The cab of a stud-block police robot needs a roof that bridges its windscreen and its back wall and carries a light bar.

Datum: centre of the roof's underside, -y to the front, z up. Studs are 10 mm across and 4 mm high.

- The windscreen has four studs at y = -16 mm and the back wall four at y = +16 mm, all at x = ±8 and ±24 mm.
- The back wall's top supports the roof from y = 8.1 to 23.9 mm.
- The light bar grips two hollow studs, 8 mm in the bore, at x = ±24 mm, y = 16 mm. Its 36 x 16.4 mm base rests at z = 8 mm, centred on y = 17.5 mm.
- A child leans on the light bar with 70 N, or lifts the 190 g robot by it.
- It should look like a car's roof, and come off by hand.
- 100,000 a year.

A flat plate would do the job but would not look like a car. The roof is an ABS shell, 63.8 x 47.8 mm, flat and 8 mm high at the back where the light bar stands, then falling forward in one long arc.

The front studs set how far it may fall. At their front edge the outside is 5.3 mm high; less the 1.2 mm top, that clears the 4 mm studs by just over 0.1 mm.

Only the two studs that the light bar uses stand on top, and the rest stays smooth. The 70 N comes down almost straight above the back wall, so the roof is not loaded as a bridge. The roof keeps to three rows of the grid, so the light bar's base overhangs its rear edge by 1.8 mm. Ribs on the outer walls grip the studs below, and tubes between them guide.

The polished cavity forms the visible top. The gate is on the rear edge.

The part in FreeCAD (millimetres):

```python
"""Roof."""

import math
import FreeCAD as App
import Part
from FreeCAD import Vector

PITCH = 16
BRICK = 16  # height of a brick
PLATE = 8  # height of a plate
GAP = 0.2  # between neighbouring blocks
CORNER = (PITCH - GAP) / 2
WALL = 1.5
THIN = 1.2  # top wall of low blocks, and the light bar's wall
EDGE = 0.6  # radius of touchable edges
DRAFT = 0.5
LEAN = math.tan(math.radians(DRAFT))
STUD_D, STUD_H, STUD_BORE, STUD_EDGE = 10, 4, 8, 0.3
TIGHT = 0.07  # interference on a stud's diameter; the moulds hold gripping faces to 0.02
EASE = 0.02  # play on a stud's diameter at the tubes and in a block's round ends, which are too stiff to press
GRIP = (STUD_D - TIGHT) / 2
GUIDE = (STUD_D + EASE) / 2
RIB = 1.1  # ribs, webs and tubes under a block
LEAD_IN = 0.3
LAND, STUD_TAPER = 2.8, 0.05  # so far up, studs and what grips them are straight; then they narrow
SIDE = 1.5 * PITCH  # outer column of studs
ROOF_FLAT, ROOF_FRONT = 10, (-25, 4.6)  # the top is flat behind the first, and falls to the second
ORIGIN, UP = Vector(0, 0, 0), Vector(0, 0, 1)


def cells(nx, ny):
    return [((i - (nx - 1) / 2) * PITCH, (j - (ny - 1) / 2) * PITCH) for i in range(nx) for j in range(ny)]


def outline(nx, ny, inset=0, z=0):
    """The plan of a block of nx by ny studs."""
    r = CORNER - inset
    x, y = ((n * PITCH - GAP) / 2 - CORNER for n in (nx, ny))
    centres = [(x, y), (-x, y), (-x, -y), (x, -y)]
    arcs = [Part.makeCircle(r, Vector(cx, cy, z), UP, 90 * i, 90 * (i + 1)) for i, (cx, cy) in enumerate(centres)]
    edges = []
    for i, arc in enumerate(arcs):
        following = arcs[(i + 1) % 4]
        edges += [arc, Part.makeLine(arc.Vertexes[-1].Point, following.Vertexes[0].Point)]
    return Part.Wire(edges)


def prism(nx, ny, height, inset=0):
    """A block's plan drawn up with draft: its outside or, inset, its room."""
    return Part.makeLoft([outline(nx, ny, inset), outline(nx, ny, inset + height * LEAN, height)], True, True)


def stud():
    tube = Part.makeCylinder(STUD_D / 2, LAND)
    tube = tube.fuse(Part.makeCone(STUD_D / 2, STUD_D / 2 - STUD_TAPER, STUD_H - LAND, Vector(0, 0, LAND))).removeSplitter()
    tube = tube.makeFillet(STUD_EDGE, [e for e in tube.Edges if e.CenterOfMass.z > STUD_H - 0.01])
    return tube.cut(Part.makeCone(STUD_BORE / 2 - 2 * STUD_H * LEAN, STUD_BORE / 2, STUD_H))


def grip_rib(depth, grip=GRIP):
    """A rib from the wall to a stud at the origin, hollowed to bear on its whole width: a lead-in, a straight land, then draft."""
    profile = [(0, 0), (grip + LEAD_IN, 0), (grip, LEAD_IN), (grip, LAND), (grip - (depth - LAND) * LEAN, depth), (0, depth), (0, 0)]
    hollow = Part.Face(Part.makePolygon([Vector(0, r, z) for r, z in profile])).revolve(ORIGIN, UP, 360)
    return web(grip - GAP, CORNER, 0, depth).cut(hollow)


def grip_tube(outer, inner, depth):
    """A tube that guides the studs round it or grips one in its bore, at its stated size halfway up their land."""
    flank = [(-LEAD_IN / 3, 0), *[((z - LAND / 2) * LEAN, z) for z in (LEAD_IN, depth)]]
    points = [Vector(outer + r, 0, z) for r, z in flank] + [Vector(inner - r, 0, z) for r, z in reversed(flank)]
    return Part.Face(Part.makePolygon(points + points[:1])).revolve(ORIGIN, UP, 360)


def web(start, end, low, high):
    """A thin rib along x that thickens upward."""
    sections = []
    for z in (low, high):
        grow = (z - low) * LEAN
        x0, x1, y = start - grow, end + grow, RIB / 2 + grow
        sections.append(Part.makePolygon([Vector(x0, -y, z), Vector(x1, -y, z), Vector(x1, y, z), Vector(x0, y, z), Vector(x0, -y, z)]))
    return Part.makeLoft(sections, True, True)


def socketed(room, places):
    """The room under a block, less what holds a stud at each place: ribs on the walls grip it, and the tubes between the studs guide it."""
    depth, half = PLATE - THIN + 1, PITCH / 2
    ways = {0: (PITCH, 0), 90: (0, PITCH), 180: (-PITCH, 0), 270: (0, -PITCH)}
    rib = grip_rib(depth)
    tube = grip_tube(half * math.sqrt(2) - GUIDE, GRIP, depth)
    holders = []
    for x, y in places:
        for turn, (dx, dy) in ways.items():
            if (x + dx, y + dy) not in places:
                holders.append(rib.rotated(ORIGIN, UP, turn).translated(Vector(x, y, 0)))
        if {(x + PITCH, y), (x, y + PITCH), (x + PITCH, y + PITCH)} <= set(places):
            holders.append(tube.translated(Vector(x + half, y + half, 0)))
    return room.cut(holders)


def roof_body(side=0, top=0):
    flat, front = (ROOF_FLAT, PLATE - top), (ROOF_FRONT[0], ROOF_FRONT[1] - top)
    run, drop = flat[0] - front[0], flat[1] - front[1]
    radius = (run**2 + drop**2) / (2 * drop)
    angle = math.asin(run / radius) / 2
    middle = (flat[0] - radius * math.sin(angle), flat[1] - radius * (1 - math.cos(angle)))

    def point(p):
        return Vector(-3 * PITCH, p[0], p[1])

    slope = Part.Arc(point(flat), point(middle), point(front)).toShape()
    rest = Part.makePolygon([point(p) for p in (front, (front[0], BRICK), (2 * PITCH, BRICK), (2 * PITCH, flat[1]), flat)])
    above = Part.Face(Part.Wire([slope] + rest.Edges)).extrude(Vector(6 * PITCH, 0, 0))
    body = prism(4, 3, BRICK, side).cut(above)
    if not side:
        body = body.makeFillet(EDGE, [e for e in body.Edges if e.BoundBox.ZMin > 1 and e.Length < 3 * PITCH + 1])
    return body


def make_roof():
    roof = roof_body().cut(socketed(roof_body(WALL, THIN), cells(4, 3)))
    studs = [stud().translated(Vector(x, PITCH, PLATE)) for x in (SIDE, -SIDE)]
    return roof.fuse(studs).removeSplitter()


result = make_roof()
Part.show(result)
```
